Inside a vacuum gripper, an exhaust duct of 32 × 180 mm opens into the vacuum chamber and needs a lid, 100 a year. The duct opens in a flat face 60 mm wide, which runs 104 mm forward and 111.65 mm rearward of the duct's centre, with a 2 mm seal cord in a groove round the duct, its centreline 3.3 mm outside the duct's edge; from that centre, the face has M3 threads at x = ±25 with y = ±40.05 and ±93.45, and 3 mm dowels standing 3 mm proud at (0, ±99). Atmospheric pressure in the duct pushes the lid towards a perforated plate 5 mm from the face, with −75 kPa between them, and air must still flow freely across that gap.

The gap rules the thickness. A 3 mm lid leaves 2 mm for air over the perforated plate, where 4 mm would leave only 1 mm. Nothing may stand out of it either, so the eight M3 screws are countersunk and the dowels end flush.

The seal line encloses about 38.6 × 186.6 mm, so the push is 7,200 × 0.075 = 540 N, or 68 N per screw.

I laser-cut the blank from 6061-T6 at 60 × 208 mm, the full width of the face and centred on the duct, with 8 mm corners. It is then drilled and countersunk from below, turned over for the dowel lead-ins, tumbled and anodised. The dowel holes are 3.15 mm, which leaves the lid free to drop on. Holes and outline are symmetrical, so it fits either way round.

CAD program (FreeCAD, mm):

```python
"""Duct cover."""

import FreeCAD as App
import Part
from FreeCAD import Vector

M3_CLEAR = 3.4
EDGE = 0.4  # lead-ins of the dowel holes
WIDTH = 280
BOSS_R = 8
SCREW_INSET = 6.5
SCREWS_ACROSS = 6
SCREW_Y = WIDTH / 2 - SCREW_INSET
ACROSS = [SCREW_Y * (2 * i / (SCREWS_ACROSS - 1) - 1) for i in range(1, SCREWS_ACROSS - 1)]
DOWEL_PLAY = 0.15
SMALL_DOWEL_D = 3
CARTRIDGE_PITCH = (ACROSS[1] - ACROSS[0]) / 2
DUCT_W = 32
DUCT_L = 180
DUCT_WALL = 14
COVER_W, COVER_L, COVER_T, COVER_INSET = DUCT_W + 2 * DUCT_WALL, DUCT_L + 2 * DUCT_WALL, 3, 5
COVER_SCREWS = [(side * (COVER_W / 2 - COVER_INSET), side * step * CARTRIDGE_PITCH) for side in (-1, 1) for step in (-3.5, -1.5, 1.5, 3.5)]
COVER_DOWELS = [(0, side * (COVER_L / 2 - COVER_INSET)) for side in (-1, 1)]
COVER_COUNTERSINK_D = 6.9


def sink(d, depth, x, y, z):
    """A flat-bottomed hole, down from z."""
    return Part.makeCylinder(d / 2, depth, Vector(x, y, z - depth))


def lead_in(d, x, y, z, size=EDGE):
    return Part.makeCone(d / 2, d / 2 + size, size, Vector(x, y, z - size))


def cover_plate():
    plate = Part.makeBox(COVER_W, COVER_L, COVER_T, Vector(-COVER_W / 2, -COVER_L / 2, 0))
    corners = [e for e in plate.Edges if abs(e.BoundBox.ZLength - COVER_T) < 0.01]
    return plate.makeFillet(BOSS_R, corners)


# parts the exhaust from the vacuum
cover = cover_plate()

countersink_depth = (COVER_COUNTERSINK_D - M3_CLEAR) / 2  # 90 degrees
for x, y in COVER_SCREWS:
    cover = cover.cut(Part.makeCylinder(M3_CLEAR / 2, COVER_T, Vector(x, y, 0)))
    cover = cover.cut(Part.makeCone(COVER_COUNTERSINK_D / 2, M3_CLEAR / 2, countersink_depth, Vector(x, y, 0)))

for x, y in COVER_DOWELS:
    cover = cover.cut(sink(SMALL_DOWEL_D + DOWEL_PLAY, COVER_T, x, y, COVER_T))
    cover = cover.cut(lead_in(SMALL_DOWEL_D + DOWEL_PLAY, x, y, COVER_T))

result = cover.removeSplitter()
Part.show(result)
```
